Timber framing above a built-in fireplace must stay at least 150 mm from the top of its sheet-metal casing. Two of these stand-offs sit on each casing, so 3,000 are needed a year. Each is fixed at four pilot holes for 4.2 mm tapping screws, 121 mm apart across the casing and 12 and 90 mm behind the finished wall face. The wall finish, up to 20 mm thick behind that face, hangs down in front to 12 mm above the casing and must pass freely. The framing only touches the stand-off and puts no wall load on it. As little heat as possible should flow up through it, and air should be able to move around it.

What counts is height with little metal in the heat path. I fold a strip of 1 mm galvanised DX51D into a steep vee with two feet. Timber then meets only a rounded crest, 153 mm above the casing, and air passes through the open vee. Laser and brake make it without a special tool.

The vee is 106 mm wide at its base and 102 mm deep from front to back, and each foot is 14 mm wide. Four 5 mm clearance holes match the 121 mm pitch.

The wall finish would run into the front of the vee, so a notch 22 mm deep removes everything above 11 mm there. The feet keep their full depth below the notch. This keeps the front pair of screws, which would be lost if the whole spacer were simply made shorter.

The part in CadQuery (millimetres):

```python
"""Top spacer. It stands on the casing at z = 0, and the finished wall face is at y = -51."""

import cadquery as cq

SIDES = (1, -1)
SHEET = 1
CLEAR = 5
SPACER_BASE, SPACER_FOOT, SPACER_PITCH, SPACER_EDGE = 106, 14, 121, 12
TOP_SPACER_H = 154
TOP_SPACER_W = 102
WALL_FINISH, WALL_LEDGE = 22, 11


def section(points, t):
    """Sheet folded along these points, with the metal on their left and inside radii of one thickness."""
    near = [cq.Vector(*p) for p in points]
    along = [(b - a).normalized() for a, b in zip(near, near[1:])]
    left = [cq.Vector(-d.y, d.x) for d in along]
    far = [p + (m + n) * (t / (1 + m.dot(n))) for p, m, n in zip(near, left[:1] + left, left + left[-1:])]
    outline = [p.toTuple() for p in near + far[::-1] + near[:1]]
    profile = cq.Sketch().polygon(outline)
    for p, q, m, n in zip(near[1:], far[1:], left, left[1:]):
        inside, outside = (q, p) if m.cross(n).z > 0 else (p, q)
        for corner, radius in ((inside, t), (outside, 2 * t)):
            nearest = cq.selectors.NearestToPointSelector(corner.toTuple())
            profile = profile.vertices(nearest).fillet(radius).reset()
    return profile


def spacer_holes(width, u=0, v=0):
    return [(u + i * SPACER_PITCH / 2, v + j * (width / 2 - SPACER_EDGE)) for i in SIDES for j in SIDES]


def holes(places, d, depth=6):
    return cq.Workplane("XY").pushPoints(places).circle(d / 2).extrude(depth, both=True)


def vee_spacer(height, width):
    heel, toe = SPACER_BASE / 2, SPACER_BASE / 2 + SPACER_FOOT
    return (
        cq.Workplane("XZ")
        .placeSketch(section([(-toe, 0), (-heel, 0), (0, height), (heel, 0), (toe, 0)], SHEET))
        .extrude(width / 2, both=True)
        .cut(holes(spacer_holes(width), CLEAR))
    )


result = vee_spacer(TOP_SPACER_H, TOP_SPACER_W).cut(
    cq.Workplane("XY", origin=(0, -TOP_SPACER_W / 2, WALL_LEDGE))
    .box(SPACER_BASE, 2 * WALL_FINISH, TOP_SPACER_H, centered=(True, True, False))
)
```
